This roller carries one end of a small indoor robot and runs in a swivelling fork.

From the middle of its axle:

- the floor is 11 mm below;
- the axle is a fixed steel pin of 3 mm;
- the fork's cheeks stand 7.4 mm to each side, and 7.3 mm up at the roof;
- the fork's round wall stands 11.9 mm behind, and curves in to 10.7 mm at 7 mm to each side;
- the fork's roof is 12.5 mm above.

It normally carries up to 9 N. When somebody leans on the robot it carries 70 N, standing still. Top speed is 0.42 m/s, on hard floors and 3 mm mats, with some lint and hair. The fork swings round whenever the robot changes direction, so the roller also scrubs on the spot. Nobody will oil it. Quantity: 6,000 a year.

With no oil and a steel pin, the roller has to be its own bearing. Acetal runs dry on steel, wears slowly and moulds accurately.

- The diameter of 22 mm follows from the axle's height.
- The hub is 14 mm long, which leaves 0.4 mm to each cheek and spreads a lean over the pin: 70 N / (3 × 14 mm) = 1.7 MPa. The bore is 3.24 mm, for free running.
- The tread is crowned by 1 mm. It touches the floor near its middle and so scrubs less when the fork swings round. The crown also keeps the tread's ends off the fork's round wall, with 0.9 mm to spare.
- A solid roller would sink as it cools and go out of round. I core it from both ends, down to a 2 mm web in the middle, right under the crown where the load comes in. Radii of 1.2 mm join the web to rim and hub.

The mould parts at the crown.

The part in CadQuery (millimetres):

```python
"""Caster roller, built about its middle, with the axle along z."""

import cadquery as cq

COVE = 1.2
ROLLER_D = 22
ROLLER_W = 14
ROLLER_AXLE = 3

radius, edge, bore = ROLLER_D / 2, ROLLER_W / 2, ROLLER_AXLE / 2 + 0.12
side = [(radius - 2.6, edge - 0.5), (radius - 2.8, 1), (bore + 1.8, 1), (bore + 1.6, edge), (bore, edge)]

roller = (
    cq.Workplane("XZ")
    .moveTo(radius - 1, -edge + 0.5)
    .threePointArc((radius, 0), (radius - 1, edge - 0.5))
    .polyline(side + [(r, -z) for r, z in side[::-1]], includeCurrent=True)
    .close()
    .revolve(360, (0, 0), (0, 1))
    .edges(cq.selectors.BoxSelector((-radius, -radius, -2), (radius, radius, 2), boundingbox=True))
    .fillet(COVE)
)

result = roller
```
